Inside a robot's sensor head, a small camera board has to be held level and facing forward; we build 2,000 a year. Measure from the point where the lens axis meets the back of the board. The board is 25 wide and 24 mm high, with holes for 2.2 mm screws at ±10.5 by ±10. On its back a connector, 18 x 5 and 2.5 deep, sits 2 below the axis, and its flat cable leads rearward. The head's base offers a groove 32.2 wide, open above and behind, with front stops 3.9 behind the board; it ends 5 below the axis. It also has two screw seats for 2.2 mm screws, 13.5 below the axis at x ±11.4 and 10.5 behind the board, which rise 0.6 degrees toward the rear. A cover closes 13.7 above the axis. The seats' screws must go in from above, and the tool may have no moving cores.

With no moving core allowed, everything has to pull along the lens axis, and the vertical screws in the feet are the difficulty. The feet are therefore forked: each has a 2.5 mm slot open to the rear, which the mould can form where it could not form a closed hole. Their undersides need draft, and its 0.6 degrees matches the slope of the seats, so the camera looks level.

The body is a 2 mm ABS plate, 32 mm wide, that drops into the groove with 0.1 mm each side and ends 0.5 mm below the cover. Four bosses hold the board 4 mm off it, enough for the 2.5 mm connector, and a 19 x 8 mm window lets the cable through. A gusset, 14 mm high, ties each foot to the plate so that it does not nod on its feet.

The model, in CadQuery:

```python
"""Camera carrier."""

import math
import cadquery as cq

WALL = 2
RIB = 1.2
DRAFT = 1
LEAN = math.tan(math.radians(DRAFT))
LENS_Z = 117
PIN_DRAFT = 0.6
PIN_LEAN = math.tan(math.radians(PIN_DRAFT))
SMALL_BOSS_R, SMALL_PILOT_D, SMALL_CLEAR_D = 2.4, 1.75, 2.5


def pairs(*spots):
    return [(side * x, y) for x, y in spots for side in (1, -1)]


CAMERA_HOLES = pairs((10.5, -10), (10.5, 10))
CARRIER_GAP = 4
CARRIER_X = 16
CARRIER_Z = (103.5, 130.2)
CARRIER_FOOT, FOOT_SCREW, GUSSET_H = (7.6, 8), (11.4, 4.5), 14  # each foot's width and length; its screw, from the middle and behind the plate


def block(spot, size, tip, root, radius=0, draft=DRAFT):
    """A drafted rib, pad or pocket, of that size at the height tip, growing toward root."""
    grow = abs(root - tip) * math.tan(math.radians(draft))

    def section(more):
        sketch = cq.Sketch().rect(size[0] + 2 * more, size[1] + 2 * more)
        return sketch.vertices().fillet(radius + more) if radius else sketch

    return (
        cq.Workplane("XY", origin=(*spot, tip))
        .placeSketch(section(0), section(grow).moved(cq.Location(cq.Vector(0, 0, root - tip))))
        .loft(ruled=True)
    )


def web(origin, tip, root, top, *corners):
    """A rib that lies in an upright plane, through corners in it: tip thick at its free edge and root at its root, each as (z, thickness)."""
    (z0, t0), (z1, t1) = tip, root
    half = t0 / 2 + (t1 - t0) / 2 / (z1 - z0) * (top - z0)  # half its thickness at the top
    taper = (
        cq.Workplane("XZ", origin=origin)
        .polyline([(-t0 / 2, z0), (t0 / 2, z0), (half, top), (-half, top)])
        .close()
        .extrude(-GUSSET_H)
    )
    return cq.Workplane("YZ", origin=origin).polyline(corners).close().extrude(t1, both=True).intersect(taper)


def make_camera_carrier():
    """Lies with its bosses up, about the lens's axis: z = 0 is the plate's front, 4 behind the board's back; in the head z points forward and y up. Behind the plate two forked feet, each with a gusset, are screwed down on the head's base."""
    low, high = (z - LENS_Z for z in CARRIER_Z)
    (width, length), (screw_x, screw_back) = CARRIER_FOOT, FOOT_SCREW
    toe = -WALL - length

    plate = block((0, (low + high) / 2), (2 * CARRIER_X - 0.07, high - low - 0.07), -WALL, 0, 1)
    boss = cq.Solid.makeCone(SMALL_BOSS_R + CARRIER_GAP * LEAN, SMALL_BOSS_R, CARRIER_GAP)
    bosses = cq.Workplane("XY").pushPoints(CAMERA_HOLES).eachpoint(lambda loc: boss.moved(loc))

    gusset = web(
        (CARRIER_X - 1.5, low, 0), (toe, RIB - 0.1), (-WALL, RIB + 0.1), -1,
        (1, -1), (1, toe), (WALL, toe), (GUSSET_H, -WALL), (GUSSET_H, -1),
    )
    under = (
        cq.Workplane(cq.Plane(origin=(0, low, 0), xDir=(1, 0, 0), normal=(0, -1, -PIN_LEAN)))
        .rect(60, 60)
        .extrude(5)
    )
    r = SMALL_CLEAR_D / 2
    fork = (
        cq.Workplane("XZ", origin=(screw_x, low, -WALL - screw_back))
        .moveTo(-r, 0)
        .threePointArc((0, r), (r, 0))
        .lineTo(r + LEAN * length, -length)
        .lineTo(-r - LEAN * length, -length)
        .close()
        .extrude(-WALL - 0.5)
    )
    foot = (
        block((CARRIER_X - 0.4 - width / 2, low), (width, 2 * WALL - 0.1), toe, -1, draft=PIN_DRAFT)
        .union(gusset)
        .cut(under)
        .cut(fork)
    )

    return (
        plate.union(bosses)
        .union(foot)
        .union(foot.mirror("YZ"))
        .cut(
            cq.Workplane("XY", origin=(0, 0, -WALL))
            .pushPoints(CAMERA_HOLES)
            .circle(SMALL_PILOT_D / 2)
            .extrude(WALL + CARRIER_GAP)
        )
        .cut(block((0, -2), (19, 8), -WALL - 1, 1, 1.5))
    )


result = make_camera_carrier()
```
